Closing the underside of a hobby servo, this cover must keep the insides from shifting when the servo is dropped. Take the centre of the base as datum, z up, in mm. It meets the case at z 6.8, on an outline of 40.3 x 19.6 with 0.6 high lips pointing down. Four 2 mm screws at x ±18.1, y ±7.6 clamp it; their heads, 3.4 across and 1.3 high, may not stand below the base. A 34.8 x 16.4 circuit board, its corners notched beyond x ±15.5 and y ±5 to clear the screw bosses, lies above it from x −18 to 16.8 with its underside at z 2.6. The motor's 5 mm rear boss reaches into a 5.4 mm hole in the board at x −10.7 and ends at z 2.8. At the +x wall a soft cable boot, with a neck 6.1 wide and 3.3 high and a groove 1.3 long, is centred at z 5.3 and must be gripped. The yearly need is 300,000.

The cover is a shallow ABS tray with 1.2 mm walls, injection moulded and gated in the middle of the base. A ring 0.2 mm deep is sunk round the gate's pip, which ends flush with the base.

Two things could move in a drop. A ring 4.4 mm across stands 0.2 mm behind the motor's boss, and two side ribs stand 0.2 mm under the board. Both gaps leave room for tolerance, so closing the case puts no load on the solder joints.

The screw heads sit in recesses 1.4 mm deep, which leaves them 0.1 mm inside the base. The recesses are open at the tray's corners. The bosses are wider there, to keep 1 mm of plastic above each recess and on its inner sides.

The notch for the boot is 5.8 x 3.0 mm, 0.3 mm smaller than the neck each way, so tightening the screws squeezes the boot onto its cable. Its mouth is flared so that the soft neck is not pinched at the seam. A rebate 0.8 mm deep clears the lips.

The model, in build123d:

```python
"""Bottom cover."""

import math
from build123d import *

LENGTH, WIDTH, CORNER_R = 40.7, 20.0, 1.0
LOWER_SEAM = 6.8
UPPER_SEAM = 27.6
SMALL_R = 0.2
WALL = 1.2
RIB = 1.0
DRAFT = 0.5
BOSS_DRAFT = 1.0
INTO_WALL = 0.3  # ribs and bosses run this far into the wall that carries them
REBATE_H = 0.8
LIP_INSET = 0.65
LIP_X = 15.5
LIP_Y = 5.0
LIP_PLAY, LIP_END_PLAY = 0.05, 0.2
SEAM_TAPER = (UPPER_SEAM - LOWER_SEAM) * math.tan(math.radians(DRAFT))
LOWER_LENGTH, LOWER_WIDTH = LENGTH - 2 * SEAM_TAPER, WIDTH - 2 * SEAM_TAPER
SCREW_X, SCREW_Y, SCREW_SEAT, RECESS_R = 18.1, 7.6, 1.4, 1.9
SCREW_CLEAR = 2.4
CORNER_BOSS_R = 2.1
SCREWS = [(sx * SCREW_X, sy * SCREW_Y) for sx in (-1, 1) for sy in (-1, 1)]
PIN_CENTRES = 9.6
OUTPUT_CENTRES = 11.5
OUTPUT_X = 10.4
CENTRE_X = OUTPUT_X - OUTPUT_CENTRES
MOTOR_X = CENTRE_X - PIN_CENTRES
DECK = 21.2
STACK_PLAY = 0.2
DECK_UNDER = DECK - WALL
DIMPLE_D, DIMPLE_DEPTH, GATE_D = 2.0, 0.2, 1.0
CHAMFER_H, CHAMFER_ANGLE = 2.1, 35
INNER_CHAMFER_H = 2.5
MOTOR_REST_D, MOTOR_REST_BORE = 4.4, 2.4  # a ring behind the motor keeps it in its seat
MOTOR_L = 16.0
MOTOR_FACE = DECK_UNDER
MOTOR_BOSS_H = 1.2
FOOT_H = 0.4
MOTOR_BACK = MOTOR_FACE - MOTOR_L
BOARD_T = 1.0
BOARD_RIB_X = 4.5
BOARD_RIB_Y = 7.1
BOARD_FACE = MOTOR_BACK - FOOT_H
BOARD_Z = BOARD_FACE - BOARD_T
BOOT_GAP_W = 5.8
BOOT_GAP_H = 3.0
BOOT_FLARE = 0.5


def level(z):
    """A sketch plane at height z that faces up."""
    return Plane.XY.offset(z)


def under(z):
    """A sketch plane at height z that faces down."""
    return Plane(origin=(0, 0, z), x_dir=(1, 0, 0), z_dir=(0, 0, -1))


def lean(height, degrees):
    """How far a drafted wall moves in over its height."""
    return height * math.tan(math.radians(degrees))


def drafted(plane, outline, amount, angle, end_r=0.0):
    """An outline extruded from a plane, with draft so that it narrows away from there, and its far edges rounded."""
    with BuildPart(mode=Mode.PRIVATE) as body:
        with BuildSketch(plane):
            add(outline)
        extrude(amount=amount)
        draft(body.faces().filter_by(lambda f: abs(f.normal_at().dot(plane.z_dir)) < 0.5), plane, angle)
        if end_r:
            fillet(body.faces().sort_by(Axis(plane.origin, plane.z_dir))[-1].edges(), end_r)
    return body.part


def disc(x, diameter):
    """A circle on the X axis."""
    with BuildSketch(mode=Mode.PRIVATE) as sketch:
        with Locations((x, 0)):
            Circle(diameter / 2)
    return sketch.sketch


def strip(x0, x1, width):
    """A rectangle from x0 to x1, centred on the X axis."""
    with BuildSketch(mode=Mode.PRIVATE) as sketch:
        with Locations(((x0 + x1) / 2, 0)):
            Rectangle(x1 - x0, width)
    return sketch.sketch


def corner_pads(radius):
    """Four pads, round about the case screws on their inner side, that reach out past the case."""
    with BuildSketch(mode=Mode.PRIVATE) as sketch:
        with GridLocations(2 * (SCREW_X + radius), 2 * (SCREW_Y + radius), 2, 2):
            RectangleRounded(4 * radius, 4 * radius, radius)
    return sketch.sketch


def lap(length, width, play=0.0, end_play=0.0):
    """The outline of the locating lips along the four walls, or with play that of their rebate."""
    with BuildSketch(mode=Mode.PRIVATE) as sketch:
        Rectangle(length - 2 * (LIP_INSET - play), 2 * (LIP_Y + end_play))
        Rectangle(2 * (LIP_X + end_play), width - 2 * (LIP_INSET - play))
    return sketch.sketch


def gate_dimple(x, z, way):
    """A ring that is sunk round a pip, from z upward (way 1) or downward (way -1)."""
    with BuildPart(mode=Mode.PRIVATE) as dimple:
        with BuildSketch(Plane(origin=(x, 0, z), z_dir=(0, 0, way))):
            Circle(DIMPLE_D / 2)
            Circle(GATE_D / 2, mode=Mode.SUBTRACT)
        extrude(amount=DIMPLE_DEPTH)
    return dimple.part


def rib_pair(x0, x1, y0, y1):
    """Two rectangles, one on each side of the X axis."""
    with BuildSketch(mode=Mode.PRIVATE) as sketch:
        with Locations([((x0 + x1) / 2, side * (y0 + y1) / 2) for side in (1, -1)]):
            Rectangle(x1 - x0, y1 - y0)
    return sketch.sketch


inner_length, inner_width = LOWER_LENGTH - 2 * WALL, LOWER_WIDTH - 2 * WALL
side_h, inner_h = LOWER_SEAM - CHAMFER_H, LOWER_SEAM - INNER_CHAMFER_H
flare, narrowing = 2 * (lean(side_h, CHAMFER_ANGLE) - lean(side_h, DRAFT)), 2 * lean(inner_h, DRAFT)
with BuildPart() as cover:
    # tray with chamfered edges
    with BuildSketch(under(LOWER_SEAM)):
        RectangleRounded(LOWER_LENGTH, LOWER_WIDTH, CORNER_R)
    extrude(amount=LOWER_SEAM, taper=DRAFT)
    with BuildSketch(under(LOWER_SEAM)):
        Rectangle(LOWER_LENGTH + flare, LOWER_WIDTH + flare)
    extrude(amount=LOWER_SEAM, taper=CHAMFER_ANGLE, mode=Mode.INTERSECT)
    # inside
    with BuildSketch(under(LOWER_SEAM)):
        Rectangle(inner_length, inner_width)
    extrude(amount=inner_h, taper=DRAFT, mode=Mode.SUBTRACT)
    with BuildSketch(under(INNER_CHAMFER_H)):
        Rectangle(inner_length - narrowing, inner_width - narrowing)
    extrude(amount=INNER_CHAMFER_H - WALL, taper=CHAMFER_ANGLE, mode=Mode.SUBTRACT)
    # screw bosses, wider where they cover the recesses
    for radius, top in ((RECESS_R + RIB, SCREW_SEAT + RIB), (CORNER_BOSS_R, LOWER_SEAM)):
        with BuildSketch(level(WALL)):
            add(corner_pads(radius))
            Rectangle(inner_length + 2 * INTO_WALL, inner_width + 2 * INTO_WALL, mode=Mode.INTERSECT)
        extrude(amount=top - WALL, taper=BOSS_DRAFT)
    # ribs that catch the board in a knock, the ring behind the motor, and the rebate for the lips
    with BuildSketch(level(WALL)):
        add(rib_pair(BOARD_RIB_X - WALL / 2, BOARD_RIB_X + WALL / 2, BOARD_RIB_Y, inner_width / 2 + INTO_WALL))
    extrude(amount=BOARD_Z - STACK_PLAY - WALL, taper=DRAFT)
    with BuildSketch(level(WALL)):
        add(disc(MOTOR_X, MOTOR_REST_D))
        add(disc(MOTOR_X, MOTOR_REST_BORE), mode=Mode.SUBTRACT)
    extrude(amount=MOTOR_BACK - MOTOR_BOSS_H - STACK_PLAY - WALL, taper=BOSS_DRAFT)
    with BuildSketch(under(LOWER_SEAM)):
        add(lap(LOWER_LENGTH, LOWER_WIDTH, LIP_PLAY, LIP_END_PLAY))
    extrude(amount=REBATE_H, mode=Mode.SUBTRACT)
    # recesses and holes for the screws
    for pad in corner_pads(RECESS_R).faces():
        add(drafted(level(0), pad, SCREW_SEAT, BOSS_DRAFT), mode=Mode.SUBTRACT)
    with BuildSketch(under(LOWER_SEAM)):
        with Locations(SCREWS):
            Circle(SCREW_CLEAR / 2)
    extrude(amount=LOWER_SEAM - SCREW_SEAT, taper=BOSS_DRAFT, mode=Mode.SUBTRACT)
    # notch for the boot, flared at its mouth
    add(drafted(under(LOWER_SEAM), strip(SCREW_X, LENGTH, BOOT_GAP_W), BOOT_GAP_H, DRAFT, SMALL_R), mode=Mode.SUBTRACT)
    with BuildSketch(Plane.YZ.offset(SCREW_X)):
        mouth, throat = BOOT_GAP_W / 2 + BOOT_FLARE, BOOT_GAP_W / 2 - BOOT_FLARE
        Polygon((-mouth, LOWER_SEAM), (-throat, LOWER_SEAM - 2 * REBATE_H), (throat, LOWER_SEAM - 2 * REBATE_H), (mouth, LOWER_SEAM), align=None)
    extrude(amount=LENGTH / 2 - SCREW_X, mode=Mode.SUBTRACT)
    # dimple round the gate
    add(gate_dimple(0, 0, 1), mode=Mode.SUBTRACT)

result = cover.part
```
